The first link of our demolition arm is a welded box, and we need its left side plate, twelve a year.

Datum: the foot pivot. Distances run along the link to the head pivot at 925 mm, and from that line toward the back (+) or front (−).
- Welded-in bosses: 100 mm diameter at the foot, 80 mm at the head.
- Cylinder collar, 82 mm diameter: 417 along, +10.
- Two clamps for steel oil pipes, one M8 each: at 551, +63 and 360, +87.
- The right side stands parallel, 90 mm away. Cover plates join the two.
- When the next arm folds, its cover comes to 729 along, −180.

At relief pressure in its strongest position, the cylinder pulls the boom back with 61 kNm; when it pushes, the machine lifts before it gets that far. The head is only a pin, so 508/925 of that, about 34 kNm, bends the box at the collar, half of it for this plate. The next arm's two cylinders push from the foot pin, and can stretch the box with up to 250 kN at the same time. Blows and falling rubble are normal.

Bending peaks at the cylinder's collar, so the plate is deepest there, about 305 mm. With 10 mm of S355 and the collar's hole taken out, the modulus is about 127 cm³. Half of 34 kNm then gives about 135 MPa, without counting the cover plates. Half of the 250 kN adds about 100 MPa at the back edge, because it pulls some 45 mm behind the middle of the section that the hole leaves. Together that is about 235 MPa of 355. That leaves room for shocks.

Most of the depth lies on the front side, down to about −185 mm. It cannot run on to the head, because the folded arm's cover reaches −180 mm at 729 along. There my edge has risen to about −145 mm, which leaves some 35 mm.

The ends are round, with radii of 72 and 70 mm about the two pivots, so each boss has a ring of plate to weld to. Large radii of 300 mm ease the long edges. The plate is laser-cut flat. The three weld holes are 0.35 mm over size, and the two clamp holes are tapped M8.

CAD program (FreeCAD, mm):

```python
"""Left boom side."""

import math
import FreeCAD as App
import Part
from FreeCAD import Vector


def polar(r, angle, about=(0, 0)):
    return about[0] + r * math.cos(math.radians(angle)), about[1] + r * math.sin(math.radians(angle))


def heading(a, b):
    return math.degrees(math.atan2(b[1] - a[1], b[0] - a[0]))


PLATE = 10
WELD_PLAY = 0.35
PIN, BIG_PIN, FOOT_PIN = 40, 50, 65
COLLAR_D = {PIN: 82, BIG_PIN: 92, FOOT_PIN: 105}
BOSS_D = {PIN: 70, BIG_PIN: 80, FOOT_PIN: 100}
BOOM_L = 925
BOOM_RAM_EYE = (417, 10)
PIPE_TOP = (690, 46)
PIPE_ANGLE = 173
PIPE_CLAMPS = [polar(s, PIPE_ANGLE, PIPE_TOP) for s in (140, 333)]


class Lobe(tuple):  # a round end about a centre; a plain (x, y, r) is a corner with that fillet
    pass


def outline(corners):
    """Draws a contour of straights and arcs. With lobes it runs anticlockwise."""
    runs, arcs, edges = [], [], []
    for a, b in zip(corners, corners[1:] + corners[:1]):
        ra, rb = (c[2] if isinstance(c, Lobe) else 0 for c in (a, b))
        way = heading(a, b) - math.degrees(math.asin((rb - ra) / math.dist(a[:2], b[:2])))
        runs.append([polar(ra, way - 90, a), polar(rb, way - 90, b), way])
    for k, c in enumerate(corners):
        before, after = runs[k - 1], runs[k]
        turn = (after[2] - before[2]) % 360
        if isinstance(c, Lobe):
            middle = polar(c[2], before[2] - 90 + turn / 2, c)
        else:
            turn = (turn + 180) % 360 - 180
            back, hand = c[2] * abs(math.tan(math.radians(turn / 2))), math.copysign(90, turn)
            before[1], after[0] = polar(-back, before[2], c), polar(back, after[2], c)
            middle = polar(c[2], before[2] - hand + turn / 2, polar(c[2], before[2] + hand, before[1]))
        arcs.append(Part.Arc(Vector(*before[1]), Vector(*middle), Vector(*after[0])).toShape())
    for arc, (start, end, way) in zip(arcs, runs):
        edges += [arc, Part.LineSegment(Vector(*start), Vector(*end)).toShape()]
    return Part.Face(Part.Wire(edges))


def holes(d, spots):
    return [Part.makeCylinder(d / 2, PLATE + 2, Vector(x, y, -1)) for x, y in spots]


def collar_holes(pin, *spots):
    return holes(COLLAR_D[pin] + WELD_PLAY, spots)


def boss_holes(pin, *spots):
    return holes(BOSS_D[pin] + WELD_PLAY, spots)


plate = outline([
    Lobe((0, 0, 72)), (95, -160, 60), (290, -188, 300), (600, -176, 300), (905, -102, 40),
    Lobe((BOOM_L, 0, 70)), (430, 125, 300),
]).extrude(Vector(0, 0, PLATE))

result = plate.cut(
    boss_holes(FOOT_PIN, (0, 0))
    + boss_holes(BIG_PIN, (BOOM_L, 0))
    + collar_holes(PIN, BOOM_RAM_EYE)
    + holes(8, PIPE_CLAMPS)
)
Part.show(result)
```
